A bench-top water chiller stands on this part, on four 3 mm rubber pads. Positions (right, rear) are in mm from the centre of its outline; heights are from the table.
- The cover above is 270 x 432, with its lower edge 64 high. Its four 4.2 mm screws enter from the sides, 95 ahead of and behind the centre, 72 high.
- The chiller weighs up to 22 kg and is lifted by the cover.
- The condenser's feet rest 47 high, with 4.2 mm screws at (±103, -177) and (±103, 97). The fan panel's are at (±40, 106).
- A filter, 176 wide and 3 thick, slides in from the front at that height. Its fascia takes the place of this part's skirt from 188 ahead of the centre forward, and two spring prongs at its rear snap behind posts on the floor.
- Two fans in parallel, each rated at 160 m³/h, draw air up through a condenser centred at (0, -40).
- A cold exchanger, 238 wide, stands 6 high, from 122 to 195 behind the centre. It may drip.
- The lowest fan screws, at ±52.5 and 67.5 high, are driven from the rear.
- Mains parts stand above. 4,000 a year.

Air has to enter from below, so two front legs hold the floor's underside 44 mm above the table. At the rear the floor drops into a sump, which is also the rear foot. It carries the exchanger and catches its drips, and two 4 mm holes behind the exchanger drain it.

I mould it in flame-retardant ABS, because mains parts stand above. One moulding then gives floor, legs, filter guides and screw bosses. Walls are 3 mm.

The 24 air openings of 37 x 36 mm total 0.032 m², so the two fans' full 320 m³/h would pass at 0.089 / 0.032 = 2.8 m/s. Filter and condenser leave less. The openings end 81.5 mm from the centre line, which leaves solid floor under the condenser's screws at 103 mm.

A rim reaches 14 mm up inside the cover. Barbs on it hold the cover until the screws are in. Shared evenly, lifting loads each screw with 22 x 9.81 / 4 = 54 N. The screw pillars are cored from below, since solid blocks would sink. Two 10 mm notches in the rear rim let a driver reach the lowest fan screws.

The model, in CadQuery:

```python
"""Base."""

import math
import cadquery as cq

SIDES = (-1, 1)
WALL, DRAFT = 3, 1
ROOT_R = WALL / 2
SHUT_OFF = 3  # least draft where a mould's steel shuts on steel
PILOT = 3.3
PILOT_L = 15
BOSS_D = 8.5
WIDTH = 270
DEPTH = 432
SKIRT_Z = 64
LEAN = 1.8
BOW_R = 900
CORNER_R = 38
SNAP_YS, SNAP_Z, SNAP_L = (-130, 130), 70, 16
COVER_SCREWS = [
    cq.Plane(origin=(s * (WIDTH / 2 - 0.6), y, SKIRT_Z + 8), normal=(s, 0, 0)) for s in SIDES for y in (-95, 95)
]
FOOT_H, FLOOR_Z, RIM_Z, RIM_IN, TRAY_IN, SUMP_Y = 3, 47, 78, 3.3, 6, 117.6
LEG_X, LEG_Y = 111, -140
FASCIA_Y = -188
FILTER_W = 176
FILTER_T = 3
TUBE_PITCH = 25
TUBES = 10
FIN_Y = -40
FIN_L = TUBES * TUBE_PITCH
FILTER_END = FIN_Y + FIN_L / 2 + 2
PRONG_X = FILTER_W / 2 - 2.5
NUB_Y = FILTER_END + 19
SCREW_X = 103
FOOT_YS = (FIN_Y - 137, FIN_Y + 137)
FOAM_REAR = 195
FAN_PITCH = 105
PANEL_FEET = [(40 * s, 106) for s in SIDES]


def post(d, height, draft=DRAFT):
    tip_r = d / 2 - abs(height) * math.tan(math.radians(draft))
    return cq.Solid.makeCone(d / 2, tip_r, abs(height), cq.Vector(0, 0, 0), cq.Vector(0, 0, height))


def plan(inset, z):
    """The outline of cover and base, bowed at both ends."""
    bow_y = BOW_R - DEPTH / 2
    corner_x = WIDTH / 2 - CORNER_R
    corner_y = math.sqrt((BOW_R - CORNER_R) ** 2 - corner_x**2) - bow_y
    reach = (BOW_R - inset) / (BOW_R - CORNER_R)
    x, y = corner_x * reach, (corner_y + bow_y) * reach - bow_y  # where corner and bow meet
    side = WIDTH / 2 - inset
    return (
        cq.Workplane(origin=(0, 0, z))
        .moveTo(side, -corner_y)
        .lineTo(side, corner_y)
        .tangentArcPoint((x, y), relative=False)
        .tangentArcPoint((-x, y), relative=False)
        .tangentArcPoint((-side, corner_y), relative=False)
        .lineTo(-side, -corner_y)
        .tangentArcPoint((-x, -y), relative=False)
        .tangentArcPoint((x, -y), relative=False)
        .tangentArcPoint((side, -corner_y), relative=False)
        .close()
    )


def slab(inset, z, height, draft):
    """The plan from z over a height, drawn in by the draft."""
    wires = [plan(inset + abs(rise) * math.tan(math.radians(draft)), z + rise).val() for rise in (0, height)]
    return cq.Workplane(obj=cq.Solid.makeLoft(wires, True))


def tray(inset):
    """The base's pan with its two front legs and the sump in which the exchanger stands."""
    under = FLOOR_Z - WALL + inset
    foot = FOOT_H + inset
    drawn = (under - foot) * math.tan(math.radians(1.5))
    body = cq.Workplane(origin=(0, 0, under)).box(WIDTH + 40, DEPTH + 100, 30, centered=(True, True, False))
    top, sole = [
        cq.Sketch().rect(50 - 2 * i, 40 - 2 * i).vertices().fillet(8 - i) for i in (inset, inset + drawn)
    ]
    for s in SIDES:
        leg = (
            cq.Workplane(origin=(s * (LEG_X + 10), LEG_Y, under))
            .placeSketch(top, sole.moved(cq.Location((0, 0, foot - under))))
            .loft(ruled=True)
        )
        body = body.union(leg)
    y = SUMP_Y + inset
    sump = (
        cq.Workplane("YZ")
        .polyline([(y, under), (y + drawn, foot), (y + 110, foot), (y + 110, under)])
        .close()
        .extrude(WIDTH / 2, both=True)
    )
    return (
        body.union(sump)
        .intersect(slab(TRAY_IN + inset, SKIRT_Z, -SKIRT_Z, 1.5))
        # where legs and sump meet the pan's underside
        .edges(cq.selectors.BoxSelector((-123, -170, under - 0.1), (123, 125, under + 0.1)))
        .fillet(ROOT_R + inset)
        .edges()
        .filter(lambda e: e.Center().z < FLOOR_Z - 10)
        .fillet(ROOT_R + WALL - inset)
    )


def band(outer, inner, z, height, outer_draft, inner_draft):
    """A wall that follows the plan between two insets."""
    return slab(outer, z, height, outer_draft).cut(slab(inner, z, height, inner_draft))


def cover_pilots():
    """The pilot of each screw, and under it a pin that cores out the pillar's root."""
    pins = []
    for seat in COVER_SCREWS:
        place = cq.Location(seat) * cq.Location((0, 0, -2))
        pins.append(post(PILOT + 0.15, -PILOT_L, 0.6).moved(place))
        pins.append(post(3.6, -5).moved(cq.Location((0, 0, -6.1)) * place))
    return pins


def pillar_cores():
    return [
        post(4.5, 23.5, 0.6).moved(
            cq.Location((seat.toWorldCoords((0, 0, -10.5)).x, seat.origin.y, FLOOR_Z - WALL))
        )
        for seat in COVER_SCREWS
    ]


def filter_slot():
    return (  # too narrow for a finger
        cq.Workplane(origin=(0, -DEPTH / 2, FLOOR_Z - WALL))
        .rect(FILTER_W + 1.5, 40)
        .extrude(WALL + FILTER_T + 0.4, taper=SHUT_OFF)
    )


bosses = [(x, y, FLOOR_Z - WALL) for x, y in PANEL_FEET + [(s * SCREW_X, y) for s in SIDES for y in FOOT_YS]]

base = (
    band(0, WALL, SKIRT_Z, FLOOR_Z - SKIRT_Z, 2, -DRAFT)  # skirt
    .union(plan(1.5, SKIRT_Z).extrude(-WALL))
    .cut(cq.Workplane(origin=(0, FASCIA_Y - 50, 0)).box(WIDTH + 40, 100, 200))
    .union(plan(RIM_IN - 0.1, SKIRT_Z).extrude(-WALL))
    .union(tray(0))
    .cut(tray(WALL))
    .union(band(RIM_IN, RIM_IN + WALL, SKIRT_Z, RIM_Z - SKIRT_Z, LEAN, -DRAFT))  # rim inside the cover
)

for y in SNAP_YS:  # barbs
    x = WIDTH / 2 - RIM_IN
    barb = (
        cq.Workplane("XZ", origin=(0, y, 0))
        .polyline([(x - 1, SNAP_Z), (x + 0.8, SNAP_Z), (x + 0.7, SNAP_Z + 1), (x - 1, SNAP_Z + 5)])
        .close()
        .extrude(SNAP_L / 2, both=True)
    )
    base = base.union(barb).union(barb.mirror("YZ"))

for z, inset in ((FLOOR_Z, 11), (SKIRT_Z, 8)):  # pillars for the cover's screws, cored from below
    pillars = (
        cq.Workplane(origin=(0, 0, z))
        .pushPoints([seat.toWorldCoords((0, 0, -inset)).toTuple()[:2] for seat in COVER_SCREWS])
        .rect(8, BOSS_D + 1)
        .extrude(RIM_Z - 1.5 - z, taper=DRAFT)
    )
    base = base.union(pillars)
for pin in cover_pilots() + pillar_cores():
    base = base.cut(pin)

flare = 2 * (RIM_Z - SKIRT_Z) * math.tan(math.radians(DRAFT))
for s in SIDES:  # ways for a driver to the lowest fan screws
    way = (
        cq.Workplane(origin=(s * FAN_PITCH / 2, DEPTH / 2, SKIRT_Z))
        .rect(10, 30)
        .workplane(offset=RIM_Z - SKIRT_Z)
        .rect(10 + flare, 30 + flare)
        .loft(ruled=True)
    )
    base = base.cut(way)

for s in SIDES:  # the sump's drains
    base = base.cut(post(4, WALL).moved(cq.Location((s * 30, FOAM_REAR + 4, FOOT_H))))

intake = cq.Sketch().rarray(42, 41, 4, 6).rect(37, 36).reset().vertices().fillet(3)  # air intake
base = base.cut(cq.Workplane(origin=(0, FIN_Y, FLOOR_Z - WALL)).placeSketch(intake).extrude(WALL))

guides = (  # the filter's guides, stop and detent posts
    cq.Workplane(origin=(0, 0, FLOOR_Z))
    .pushPoints([(s * (FILTER_W + 2.6) / 2, FIN_Y - 2) for s in SIDES])
    .rect(2, FIN_L + 4)
    .pushPoints([(0, FILTER_END + 1)])
    .rect(FILTER_W - 20, 2)
    .pushPoints([(s * (PRONG_X - 3.9), NUB_Y - 2.6) for s in SIDES])
    .circle(2)
    .extrude(FILTER_T + 0.5, taper=DRAFT)
)
base = base.union(guides).cut(filter_slot())

for x, y, z in bosses:
    base = base.union(post(BOSS_D, WALL - PILOT_L).moved(cq.Location((x, y, z))))
    base = base.cut(post(PILOT + 0.1, -PILOT_L, 0.6).moved(cq.Location((x, y, z + WALL))))

result = base
```
